Eight lithium cells with film-wrapped aluminium cans stand in a bent aluminium cradle, and no can may touch it. This part goes between them. From the cradle's centre: the floor is 378 mm long, and its walls stand 207.1 mm apart with an inside bend radius of 2.3 mm at the foot of each. The cells cover 320.5 × 201.5 mm in the middle and weigh 15.8 kg together.

Six button-head screws, 10.5 mm across the head, stand up from the floor at x ±180 mm, at y −65, −30 and +70 mm. The pack gives 25.6 V and shakes with the boat. The material has to resist fire. The cells must stand flat. Make ten a year.

At 25.6 V almost any sound plastic insulates; the danger is wear from shaking cells. A 1 mm sheet of flame-retardant polypropylene stands that and still lies flat. It is cut to outline, with nothing to form.

The width is 201.5 mm, the same as the cells. The flat floor between the two bends is 207.1 − 2 × 2.3 = 202.5 mm wide, so the sheet fits with 0.5 mm on each side and doesn't ride up the radii and tip the outer cells.

The length is the cradle's full 378 mm. That carries the insulation 29 mm past the cells at each end. The screws stand in those end strips, so six 12 mm holes let their heads through with 0.75 mm all round. Each hole's edge lies 14 mm outside the cells, and no can ever stands over a screw.

CAD program (CadQuery, mm):

```python
"""Cradle liner."""

import cadquery as cq

POWER_MOUNTS = [(x, y) for y in (-115, 130) for x in (-180, 180)]
CELL = (160, 50, 118)
CELLS_Y = -50
SEPARATOR_T, LINER_T = 0.5, 1  # insulating sheets between the cells and under them
PACK = (2 * CELL[0] + SEPARATOR_T, 4 * CELL[1] + 3 * SEPARATOR_T)
CRADLE_HALF = 189
CRADLE_SCREW_Y = (-80, 20)
CRADLE_PASS = 12

CRADLE_SCREWS = [(x, y) for x, _ in POWER_MOUNTS[:2] for y in CRADLE_SCREW_Y]
CRADLE_HOLES = [(x, y - CELLS_Y) for x, y in CRADLE_SCREWS + POWER_MOUNTS[:2]]

# Its holes lie round the heads of the cradle's screws.
liner = (
    cq.Workplane("XY")
    .rect(2 * CRADLE_HALF, PACK[1])
    .pushPoints(CRADLE_HOLES)
    .circle(CRADLE_PASS / 2)
    .extrude(LINER_T)
)

result = liner
```
